- The part is the glowing glass of a lamp that stands behind a toy robot's shoulder.
- It stands in a cup with a flat floor, the datum. At the floor the cup is scalloped and leaves a radius of 13.8 mm; higher up it widens.
- A 3 mm lamp on the cup's axis ends 2.9 mm above the floor and shines up. The light should look even.
- The globe should stand well above the cup's rim, which is 16.7 mm above the floor.
- The toy weighs up to 0.7 kg and may land on this part from 0.9 m, with about 6 J.
- Yearly need: 100,000.

A dome on a nearly straight skirt answers both the lamp and the fall: it has no edge on which a blow could gather, and it draws off a plain core.

I mould it in milky translucent ABS, which is tougher than a clear brittle plastic and hides the lamp. The wall is 1.4 mm throughout, so the glow has no dark bands. From the lamp's tip to the crown are some 29 mm, over which the light spreads.

The rim has a radius of 13.65 mm. That leaves 0.15 mm to the cup's narrowest place, so the globe centres itself and is cemented on its flat rim. The skirt rises 20.2 mm and narrows to 13.25 mm, about 1.1 degrees of draft inside and out. A half ball closes it, 33.5 mm above the floor, well clear of the cup. Whether it survives 6 J is to be tested.

The model, in FreeCAD:

```python
"""Globe. z = 0 is the underside of the cup's floor, which is WALL thick; the rim stands on the floor at z = WALL."""

import FreeCAD as App
import Part
from FreeCAD import Vector

WALL = 1.3
LENS_T = 1.4
GLOBE_D = 26.5
GLOBE_CENTRE = 21.5

r = GLOBE_D / 2
domes = []
for less in (0, LENS_T):
    skirt = Part.makeCone(r + 0.4 - less, r - less, GLOBE_CENTRE - WALL, Vector(0, 0, WALL))
    cap = Part.makeSphere(r - less, Vector(0, 0, GLOBE_CENTRE), Vector(0, 0, 1), 0, 90, 360)
    domes.append(skirt.fuse(cap))

outer, inner = domes
globe = outer.cut(inner).removeSplitter()

result = globe
Part.show(result)
```
